Fitters reach the pulse valves of our fume collector from above, through an opening in the roof of its fan box. Design the lid for it.

The opening is 788 x 558, in flat 2 mm sheet. Round it are sixteen pilot holes for 4.8 tapping screws, on a rectangle of 824 x 594 with the same centre: six along each long side, four along each short side, corners included. A soft gasket lies between, as wide as the lid's lap and 2 thick when tight.

The fan draws 2,500 Pa of suction, which presses the lid down. It should not sink by more than 5 in the middle. One person standing on a ladder takes it off, so keep it under 15 kg. 40 lids a year.

Suction on 0.44 m² presses with 1.1 kN, and that sets the thickness. For a plate supported along the opening's edge, the sag is 0.077 p b⁴ / (E t³). With 3 mm of steel that comes to 3.3 mm, at about 39 MPa. With 2 mm the same formula gives 11. Tension in the sheet would hold back part of that, but I do not rely on it.

So it is a flat plate of 3 mm S235, laser cut. Folded edges would not allow thinner sheet: they stiffen the rim, which the roof already holds, and hardly the middle, which sags. At 12.8 kg the plain plate is light enough for the ladder.

It measures 860 x 630 and laps the opening by 36 all round, with the screws in the middle of that lap. The sixteen holes are 5.5 across and at most 198 apart, so the gasket is pressed evenly. Corners have a radius of 6, and all outer edges are brushed, because the lid is carried by them.

CAD program (build123d, mm):

```python
"""Fan box lid."""

from build123d import *

TAPPING = {4.2: (3.2, 4.5), 4.8: (3.7, 5.5), 6.3: (4.9, 7)}  # pilot and clearance holes of tapping screws
FAN_LID = (860, 630)
FAN_LID_T = 3
FAN_LID_LAP = 36
FAN_LID_SCREWS = (6, 4)
LOW = (Align.CENTER, Align.CENTER, Align.MIN)
CUT = Mode.SUBTRACT
CENTRE = ((0, 0),)


def spread(a, b, n):
    return [a + (b - a) * k / (n - 1) for k in range(n)]


def disc(d, zs, at=CENTRE, on=Plane.XY, mode=Mode.ADD):
    with Locations(*[on.location * Pos(x, y, min(zs)) for x, y in at]):
        Cylinder(d / 2, abs(zs[1] - zs[0]), align=LOW, mode=mode)


def bore(d, zs, at=CENTRE, on=Plane.XY):
    disc(d, zs, at, on, CUT)


def slab(sketch, zs, on=Plane.XY, mode=Mode.ADD, taper=0):
    extrude(on.offset(zs[0]) * sketch, amount=abs(zs[1] - zs[0]), dir=on.z_dir * (1 if zs[1] > zs[0] else -1), taper=taper, mode=mode)


def oblong(w, h, radius=0, at=CENTRE):
    with BuildSketch(mode=Mode.PRIVATE) as s:
        with Locations(*at):
            RectangleRounded(w, h, radius) if radius else Rectangle(w, h)
    return s.sketch


def fan_lid_holes(x=0):
    xs, ys = (spread((FAN_LID_LAP - size) / 2, (size - FAN_LID_LAP) / 2, n) for size, n in zip(FAN_LID, FAN_LID_SCREWS))
    return [(x + u, v) for u in xs for v in (ys if u in (xs[0], xs[-1]) else (ys[0], ys[-1]))]


with BuildPart() as p:
    slab(oblong(*FAN_LID, 6), (0, FAN_LID_T))
    bore(TAPPING[4.8][1], (0, FAN_LID_T), fan_lid_holes())

result = p.part
```
